Each jaw pivot of a log grapple turns on a pin held at both ends, and this one must come out sideways with hand tools. From the outer face of the jaw's side plate inward there is the 10 mm plate, a body boss from 11 to 76 mm and a 12 mm ear from 77 to 89, all for a 30 mm pin. The boss has a 20 mm long bronze bush at each end. A 6 mm keeper plate is bolted flat on the side plate, its straight edge 10.3 mm from the pin's axis. A moving bar passes 114 mm in. The load is up to 45 kN across the pin, in grit and wet; 600 a year.

Supported on both sides of the boss, the pin bends little: half the load acts about 16.5 mm from each support, which gives 370 Nm and 140 MPa on 30 mm. Grit is the harder part of the duty. I turn it from 42CrMo4, then induction harden, grind and zinc plate it.

The diameter is 0.08 mm under 30. The pin reaches 7 mm past the ear, so its chamfer lies outside the bearing length, and ends at 96 mm, clear of the bar. Outside the side plate it stands out 11 mm, for the keeper and for a grip when pulling it.

A slot 6.5 mm wide takes the keeper. Its flat floor is 10 mm from the axis, so the keeper's straight edge stops the pin from turning as well as from sliding. The slot lies just outside the plate, beyond the loaded length, and its corners have 0.5 mm radii.

CAD program (build123d, mm):

```python
"""Pivot pin."""

from build123d import *

PIN_PLAY = 0.08
PLATE_T = 10
EAR_T = 12
OUTER_X, INNER_X, PIVOT_EAR_X, LEVER_EAR_X = 190, 175, 111, 48                       # inner faces of the plates
PIN_D, PIN_HEAD, PIN_END = 30, 11, 7
KEEPER_T = 6
KEEPER_FLAT = 10
MIN = (Align.CENTER, Align.CENTER, Align.MIN)
KEEPER_SLOT = KEEPER_T + 0.5
PIN_LENGTHS = {"short": INNER_X + PLATE_T - PIVOT_EAR_X + PIN_END, "pivot": OUTER_X + PLATE_T - PIVOT_EAR_X + PIN_END,
               "eye": 2 * (LEVER_EAR_X + EAR_T) + PIN_HEAD, "lever": 2 * (PIVOT_EAR_X + EAR_T) + PIN_HEAD}
length = PIN_LENGTHS["pivot"]

with BuildPart() as pin:
    with Locations((0, 0, -PIN_HEAD)):
        Cylinder((PIN_D - PIN_PLAY) / 2, length + PIN_HEAD, align=MIN)
    chamfer(pin.edges().filter_by(GeomType.CIRCLE), 1.5)
    with Locations((KEEPER_FLAT, 0, 0.1)):
        Box(PIN_D, PIN_D, KEEPER_SLOT, align=(Align.MIN, Align.CENTER, Align.MAX), mode=Mode.SUBTRACT)
    fillet(pin.edges().filter_by(Axis.Y).filter_by(lambda e: abs(e.center().X - KEEPER_FLAT) < 0.01), 0.5)

result = pin.part
```
